A motor shaft, hardened and ground to 2.27 mm, drives an acetal wheel through this part. The wheel has 43 teeth of module 0.4 with a shift of -0.4, thinned by 0.07 mm for backlash, and the centre distance is 10.6 mm for a ratio of 4.3. Seen from the shaft's end, the wheel's teeth lie between 0.3 and 2.7 mm, and the motor's boss begins at 3.2 mm. The speed is 6,800 rpm, up to 8,500 rpm at the highest voltage; the torque reaches 9.7 mN m when the machine is blocked. The part must not turn on the shaft and should run quietly, with a little grease. Plan for 30,000 a year.

The ratio fixes ten teeth of module 0.4. A shift of +0.4 avoids undercut and fits the wheel's -0.4 at 10.6 mm.

The tooth force is 9.7 mN m/2 mm = 4.9 N, about 17 MPa at the root. Steel is not needed for that. Brass C360 turns and hobs quickly and runs well with acetal. Turning and reaming in one holding keep the bore true to the outside, which matters for noise at this speed.

The width is 3 mm: 0.3 mm past the wheel on each side, so that end play never shortens the contact, and 0.2 mm short of the motor's boss.

A bore of 2.25 mm makes a press fit, 0.02 mm tight, with 0.5 mm of brass left under the roots. Its grip is to be tested. A 0.3 mm countersink on the motor side leads the shaft in, and a flat anvil sets the pinion flush with the shaft's end.

The model, in build123d:

```python
"""Motor pinion. Pressed on by a flat anvil, which stops on the shaft's end."""

import math
from build123d import *

END_PLAY = 0.1  # the least at each end of a gear or shaft
LEAD_IN = 0.3
SHEET = 0.8
SPLIT_Z, CUP_DEPTH = 22, 16.5
EMBOSS = 0.8
MOTOR_Z = SPLIT_Z + CUP_DEPTH
ROOF_Z = MOTOR_Z - SHEET
PANEL_Z = SPLIT_Z - SHEET - EMBOSS
FRONT_BUSH = dict(bore=6, shank=9, collar=10, collar_h=3, length=2)
MESHES = [(0.4, 10, 43, 2.4), (0.4, 10, 43, 1.2), (0.5, 10, 34, 3), (0.6, 12, 27, 4)]
PRESSURE_ANGLE = 20
SHIFT, ROOT_FILLET = 0.4, 0.3  # in modules
WHEEL_GAP, OVERHANG = 0.6, 0.3  # between two wheels' faces, and of a pinion past its wheel
PIN_COLLAR_H = 0.8
SHIM_T = 0.2
STAKED_H = 0.4
WHEEL_W = [mesh[3] for mesh in MESHES]
OUT_WHEEL_Z = PANEL_Z + FRONT_BUSH["length"] + SHIM_T + END_PLAY
WHEEL_Z = [OUT_WHEEL_Z + sum(w + WHEEL_GAP for w in WHEEL_W[k + 1:]) for k in range(4)]
WHEEL_Z[0] += STAKED_H
PINION_Z = [z - OVERHANG for z in WHEEL_Z]
PIN_COLLAR_Z = ROOF_Z - PIN_COLLAR_H
FIRST_HUB_L, SLEEVE_L, SPACER_L = [PIN_COLLAR_Z - END_PLAY - WHEEL_Z[k] - WHEEL_W[k] - rim for k, rim in enumerate((0, STAKED_H, 0))]
PINION_Z[1:3] = [SPLIT_Z + length + END_PLAY for length in (SPACER_L, SLEEVE_L)]  # the next two pinions begin above spacers of these lengths
PINION_W = [WHEEL_W[0] + 2 * OVERHANG, *(WHEEL_Z[k] - PINION_Z[k + 1] for k in range(3))]
MOTOR_BUSH = dict(bore=2.3, shank=7.6, collar=11, collar_h=1, length=3.5)
ROTOR_SHAFT_D = MOTOR_BUSH["bore"] - 0.03
ROTOR_BORE = ROTOR_SHAFT_D - 0.02


def polar(r, angle):
    return Vector(r, 0).rotate(Axis.Z, angle)


def gear_outline(module, teeth, shift, backlash=0.0):
    """Involute teeth with rounded roots, the first on +x."""
    alpha, pitch = math.radians(PRESSURE_ANGLE), module * teeth / 2
    base, tip, root = pitch * math.cos(alpha), pitch + module * (1 + shift), pitch - module * (1.25 - shift)
    thickness = module * (math.pi / 2 + 2 * shift * math.tan(alpha)) - backlash

    def half_angle(r):
        roll = math.acos(min(base / r, 1))
        return math.degrees(thickness / 2 / pitch + math.tan(alpha) - alpha - math.tan(roll) + roll)

    radii = [base + (tip - base) * f for f in (0, 0.12, 0.35, 0.65, 1)]
    blend, flank = ROOT_FILLET * module, half_angle(base)
    foot, toe = math.sqrt((root + blend) ** 2 - blend ** 2), flank + math.degrees(math.asin(blend / (root + blend)))
    with BuildLine() as tooth:
        for side in (-1, 1):
            Spline(*[polar(r, side * half_angle(r)) for r in radii])
            Line(polar(base, side * flank), polar(foot, side * flank))
            TangentArc(polar(foot, side * flank), polar(root, side * toe), tangent=polar(-1, side * flank))
        CenterArc((0, 0), tip, -half_angle(tip), 2 * half_angle(tip))
        CenterArc((0, 0), root, toe, 360 / teeth - 2 * toe)
    with BuildSketch() as outline:
        make_face([place * edge for place in PolarLocations(0, teeth) for edge in tooth.edges()])
    return outline.sketch


def pinion_outline(stage):
    return gear_outline(MESHES[stage][0], MESHES[stage][1], SHIFT)


with BuildPart() as pinion:
    extrude(pinion_outline(0), PINION_W[0], dir=(0, 0, 1))
    with Locations((0, 0, PINION_W[0])):
        CounterSinkHole(ROTOR_BORE / 2, ROTOR_BORE / 2 + LEAD_IN, counter_sink_angle=90)

result = pinion.part
```
